- Shell of a submerged 370 W motor; sea water flows past it and is its only cooling. It must shed about 130 W.
- Stator: a bought core, 106 mm across and 60 mm long, to sit midway between the ends. It is put in from the top and must neither turn nor creep at 2.4 N m.
- End shields: one at each end, with a 105.94 mm spigot 10 mm long and an O-ring that must slide in uncut. Their faces are 126 mm apart.
- A 2 mm dowel in each end face, at radius 55.2 mm and the same angle, clocks the shields.
- Four M6 tie rods pass outside, on a 130 mm circle, and clamp the stack endways.
- The winding's heads are 94 mm across.
- Made 400 times a year.

Four-inch schedule 40 pipe in 316 is 114.3 mm outside. That clears the tie rods by nearly 5 mm and leaves enough wall to bore, so I turn the can from pipe and keep its outer skin.

The stator is shrunk in. Its seat is bored to 105.9 mm, 0.1 mm under the core. Warming the can by 130 K opens it by 0.22 mm (16e-6 × 130 × 106), so the core drops in freely. It lands on a shoulder 33 mm from the lower end, where the bore steps in to 104 mm; that centres it without a gauge and still passes the winding.

Both ends are bored to 106 mm for the spigots, with tapered leads 1.5 mm long for the O-rings. The wall there is 4.15 mm. Through a wall of that order, 130 W spread over the stator's length costs under 2 K, so stainless steel's poor conduction does no harm. One dowel hole in each end face completes it.

The model, in build123d:

```python
"""Motor can."""

from build123d import *

LEAD, SEAL_LEAD = 0.5, 1.5  # lead-in chamfer, and its length where a seal passes
PLATE_T = 5
CRADLE_H = 318
BOWL_H = 82
BOWL_Z = CRADLE_H - PLATE_T - BOWL_H
MOTOR_BORE = 106
SPIGOT_L = 10
VANE_SEAT = 22
NOSE_Z = BOWL_Z - VANE_SEAT
SHIELD_T = 6
PIN_R = 55.2
PIN_ANGLE = 45
PIN_HOLE = 2.1
PIN_DEPTH = 4
CAN_D, CAN_L, CAN_STEP_D, STATOR_SEAT_D = 114.3, 126, 104, 105.9  # the can is warmed to 150 C, and shrinks on the stator
CAN_Z = NOSE_Z - SHIELD_T - CAN_L
STACK_L = 60
STACK_Z = CAN_Z + (CAN_L - STACK_L) / 2


def outline(corners, plane=Plane.XZ):
    with BuildSketch(plane) as sketch:
        Polygon(*[c[:2] for c in corners], align=None)
        for c in corners:
            if len(c) > 2:
                fillet(sketch.vertices().sort_by_distance((*c[:2], 0))[0], c[2])
    return sketch.sketch


out, bore, step, shoulder = CAN_D / 2, MOTOR_BORE / 2, CAN_STEP_D / 2, STACK_Z - CAN_Z
seat, seat_top = STATOR_SEAT_D / 2, shoulder + STACK_L
with BuildPart() as can:
    revolve(outline([(bore + LEAD, 0), (out, 0), (out, CAN_L), (bore + LEAD, CAN_L), (bore, CAN_L - SEAL_LEAD), (bore, seat_top + SEAL_LEAD), (seat, seat_top), (seat, shoulder), (step, shoulder), (step, SPIGOT_L + 1), (bore, SPIGOT_L + 1), (bore, SEAL_LEAD)]), Axis.Z)
    with Locations((0, 0, 0), (0, 0, CAN_L)):
        with PolarLocations(PIN_R, 1, PIN_ANGLE):
            Hole(PIN_HOLE / 2, PIN_DEPTH)

result = can.part
```
